This part insulates a power line. It sits between an iron cap above and a steel pin below, and passes a 160 kN pull from one to the other through mortar. Heights run up from its rim, which is 280 mm across.

The cap's bore is 85 mm at its narrowest, its ceiling is at 139, and its mouth rests on a cushion 89 to 97 mm across at height 63. The pin's buried end is 35 mm wide and stops at 121.4; its mortar ends at 54. Leave 2 mm or more for mortar, and 1.5 above the pin for a cushion.

Creepage from pin mortar to cushion: 350 mm at least. Puncture: 130 kV at least. In coupling, another cap slides beneath, reaching 20.3 high at 56 mm from the axis, 17.6 at 70, and nothing beyond 89.

Damage must show from the ground, with 100 kN still held. Outdoors, -40 to +50 °C; 500,000 a year.

Damage that shows from the ground points to toughened soda-lime glass: the whole skirt shatters at once. It is pressed head down and quenched in air, so nothing can be cut afterwards.

The head is 78 mm across, which leaves 3.5 mm of mortar at the cap's narrowest. Shallow rings round it key that mortar. The bore is drawn plain at 45 mm, the major diameter of the round thread it is to be moulded with, which keys the pin's mortar. The crown is 13 mm thick, so 130 kV means 10 kV/mm.

Two ribs under the skirt bring creepage to 394 mm; with one of the same depth it would be about 340. The inner rib, 70 mm from the axis, ends at 19.5 and clears the passing cap by 1.8 mm. Ribs have 3° of draft, full-round tips and 5 mm roots. The skirt stays near 10 mm thick, so that it cools evenly in the quench.

The model, in CadQuery:

```python
"""Shell."""

from math import radians, tan
import cadquery as cq

DISC_R, RIM_T, RIM_H = 140, 9.5, 37
SKIRT_TOP, SKIRT_T, SKIRT_KNEE_R = 63, 10.5, 79  # the top side
RIBS = [(101, 9, 41, 46),
        (70, 19.5, 51, 52.5)]
RIB_T, RIB_DRAFT, RIB_ROOT = 7, 3, 5
COLLAR_R, COLLAR_Z = 34, 43
HEAD_R, HEAD_TOP, HEAD_CORNER = 39, 136, 23
BORE_R, BORE_TOP, BORE_CORNER = 22.5, 123, 7
THREAD_Z = 66
GROOVES, GROOVE_PITCH, GROOVE_DEPTH, GROOVE_Z = 5, 8, 1.5, 71  # rings round the head that key the cap cement


def outline(corners):
    """A face through corners (x, y), rounded where they are (x, y, radius)."""
    face = cq.Sketch().polygon([c[:2] for c in corners + corners[:1]])
    for x, y, radius in (c for c in corners if len(c) == 3):
        face = face.reset().vertices(cq.selectors.NearestToPointSelector((x, y, 0))).fillet(radius)
    return face.reset()


def rib(r, tip, outer_root, inner_root):
    half, slope = RIB_T / 2, tan(radians(RIB_DRAFT))
    return [(r - half - (inner_root - tip) * slope, inner_root, RIB_ROOT), (r - half, tip, half),
            (r + half, tip, half), (r + half + (outer_root - tip) * slope, outer_root, RIB_ROOT)]


CORRUGATION = [(HEAD_R - GROOVE_DEPTH * (i % 2), GROOVE_Z + i * GROOVE_PITCH / 2, 4) for i in range(2 * GROOVES + 1)]
HEAD = [(0, HEAD_TOP), (HEAD_R, HEAD_TOP, HEAD_CORNER), *CORRUGATION[::-1]]
TOP_SIDE = [(HEAD_R, SKIRT_TOP, 4), (SKIRT_KNEE_R, SKIRT_TOP, 125), (DISC_R - 1, RIM_H, 30), (DISC_R, 0, RIM_T / 2)]
BORE = [(0, BORE_TOP), (BORE_R, BORE_TOP, BORE_CORNER), (BORE_R, THREAD_Z)]  # the thread is plain, at its major diameter
UNDERSIDE = [(BORE_R + 1, COLLAR_Z, 4), (COLLAR_R, COLLAR_Z, 5), (COLLAR_R + 4, SKIRT_TOP - SKIRT_T, RIB_ROOT),
             *rib(*RIBS[1]), *rib(*RIBS[0]), (DISC_R - SKIRT_T, RIM_H - 6.5, 20), (DISC_R - RIM_T, 0, RIM_T / 2)]
corners = HEAD + TOP_SIDE + (BORE + UNDERSIDE)[::-1]

result = cq.Workplane("XZ").placeSketch(outline(corners)).revolve(360, (0, 0, 0), (0, 1, 0))
```
